Under a stair-climbing chair, a rubber belt runs between two rollers 790 mm apart. This part backs the belt's inner face between them, one along each edge of the belt, four to a chair, 800 a year. Belt speed is 0.17 m/s, wet and gritty. A stair's edge may press anywhere with 640 N on each rail.

Datum: the front roller's axis; distances run rearward.
- Rollers: radius 37 mm. The front one shifts 8 mm either way for tension.
- The belt returns 37 mm above the axis.
- Side plates are 54 mm apart; the belt's guide lugs, 20 mm wide, run midway.
- Five spacers at 80, 269, 415, 555 and 705 mm, 7 mm below the axis, each offer a 26 mm seat, 15.3 mm long, beside the plate.
- Leg shafts in 48 mm boots cross at 183 and 355 mm, 1 mm above the axis.
- Screws with 18 mm heads go into the plate at 457, 477, 619 and 639 mm, 17 mm below the axis.

The belt slides on this part under load, so I take acetal, which runs on rubber without grease and doesn't mind water. Planed plate 15 mm thick leaves 2 mm beside the lugs and 0.3 mm on the spacers' seats, so the rail can swell in thickness without being clamped. The rest is a flat outline, cut on a router: a laser would melt and taper so thick an edge, and acetal under it gives off formaldehyde and can catch fire.

The foot lies level with the undersides of the rollers. Both ends are scooped to 2 mm from the roller, the front one at its rearmost place, so that thin tips reach in under the roller where the belt leaves it. The foot's ends curve up by 2 mm to lead the belt on.

The rail hangs on its five spacers, and a round 26.3 mm hole on the middle one places it lengthwise. Between the outer two, acetal outgrows the aluminium side plates by 625 × 30 × 0.000087, 1.6 mm in 30 K, and five round holes would give only 0.3 mm. So the other four are slots, 30 mm long and still 26.3 mm high. They leave 2 mm each way, and the farthest, 335 mm from the middle hole, needs 0.9 mm. The front tip, 382 mm from that hole, comes 1.0 mm nearer its roller, half of its gap. The 57 mm cuts for the boots break out through the top and leave 9.5 mm underneath. The front bridge lies between spacers 189 mm apart. Free to turn on those two, the rail would load it with 640 × 103 × 86 / 189, 30 N m, which over 226 mm³ is 133 MPa, twice what acetal stands. But the rail runs on over the next spacers, and away from the cuts it is far stiffer than the bridge, so as a continuous beam it takes about 43 N m at the spacer at 269 mm. That leaves 30 − 43 × 103 / 189, 6.6 N m or about 29 MPa, against a yield of about 65. Two 19 mm slots let the screws through.

The model, in build123d:

```python
"""Slide rail. X runs rearward and Y up; the origin lies 355 mm behind the front roller's axis and 1 mm above it."""

import math
from functools import cache
from build123d import *

CUT = Mode.SUBTRACT
DOWN = (0, 0, -1)
LOW = (Align.CENTER, Align.CENTER, Align.MIN)
FLOOR_Y = -36
FLOOR_T = 3
BEAM_H = 30
FRONT_BEAM = 92
REAR_BEAM = 254
BEAM_BOLTS = (10, 30)
RAIL_SPACERS = [(-275, -8), (-86, -8), (60, -8), (200, -8), (350, -8)]
SPACER_D = 26
IDLER = (-355, -1)
BEND = (435, -1)
ROLLER_R = 37
TAKE_UP = 8
RAIL_T = 15
RAIL_SLOT = 30  # length of the slots in which the rail grows along its spacers
PIVOT = {"rear": (0, 0), "front": (-172, 0)}


def heading(a, b):
    return math.degrees(math.atan2(b[1] - a[1], b[0] - a[0]))


def outline(*corners):
    """A closed outline; a third number rounds that corner."""
    with BuildSketch() as sketch:
        Polygon(*[c[:2] for c in corners], align=None)
        for c in corners:
            if c[2:] and c[2]:
                fillet(sketch.vertices().sort_by_distance((*c[:2], 0))[0], c[2])
    return sketch.sketch


def disc(d, at=(0, 0)):
    with BuildSketch() as sketch:
        with Locations(at):
            Circle(d / 2)
    return sketch.sketch


def oval(a, b, width):
    with BuildSketch() as sketch:
        with Locations(((a[0] + b[0]) / 2, (a[1] + b[1]) / 2)):
            SlotCenterToCenter(math.dist(a, b), width, rotation=heading(a, b))
    return sketch.sketch


def pad(sketch, z0, z1, mode=Mode.ADD, on=Plane.XY):
    extrude(on.offset(z0) * sketch, z1 - z0, dir=on.z_dir, mode=mode)


def drill(spots, d, depth, along=DOWN, mode=CUT):
    with Locations(*[Plane(p, z_dir=along) for p in spots]):
        Cylinder(d / 2, depth, align=LOW, mode=mode)


def level(points, z):
    return [(x, y, z) for x, y, *_ in points]


def beam_bolts():
    return [(u + k, FLOOR_Y + FLOOR_T + BEAM_H / 2) for u in (FRONT_BEAM, REAR_BEAM) for k in BEAM_BOLTS]


def rail_outline(length, r0, r1, high, float0=0):
    """Along X from where the belt leaves one wheel to where it meets the next; it reaches in under both."""
    tip0, tip1 = (math.sqrt((r + 2) ** 2 - (r - 7) ** 2) for r in (r0, r1))
    blank = outline((float0 + tip0, 2, 1), (float0 + tip0 + 12, 0, 30), (length - tip1 - 12, 0, 30), (length - tip1, 2, 1), (length - tip1, high), (float0 + tip0, high))
    return (blank - disc(2 * r0 + 4, (float0, r0)) - disc(2 * r1 + 4, (length, r1))).faces().sort_by(SortBy.AREA)[-1]


@cache
def make_slide_rail():
    with BuildPart() as p:
        pad(Pos(IDLER[0], IDLER[1] - ROLLER_R) * rail_outline(BEND[0] - IDLER[0], ROLLER_R, ROLLER_R, 54, TAKE_UP), 0, RAIL_T)
        drill(level(PIVOT.values(), RAIL_T), 57, RAIL_T)
        drill(level(RAIL_SPACERS[2:3], RAIL_T), SPACER_D + 0.3, RAIL_T)  # the middle spacer places the rail lengthwise
        reach = (RAIL_SLOT - SPACER_D - 0.3) / 2
        for x, y in RAIL_SPACERS[:2] + RAIL_SPACERS[3:]:
            pad(oval((x - reach, y), (x + reach, y), SPACER_D + 0.3), 0, RAIL_T, CUT)  # acetal outgrows the side plates
        for pair in (beam_bolts()[:2], beam_bolts()[2:]):
            pad(oval(*pair, 19), 0, RAIL_T, CUT)  # the beams' screws go in through these
    return p.part


result = make_slide_rail()
```
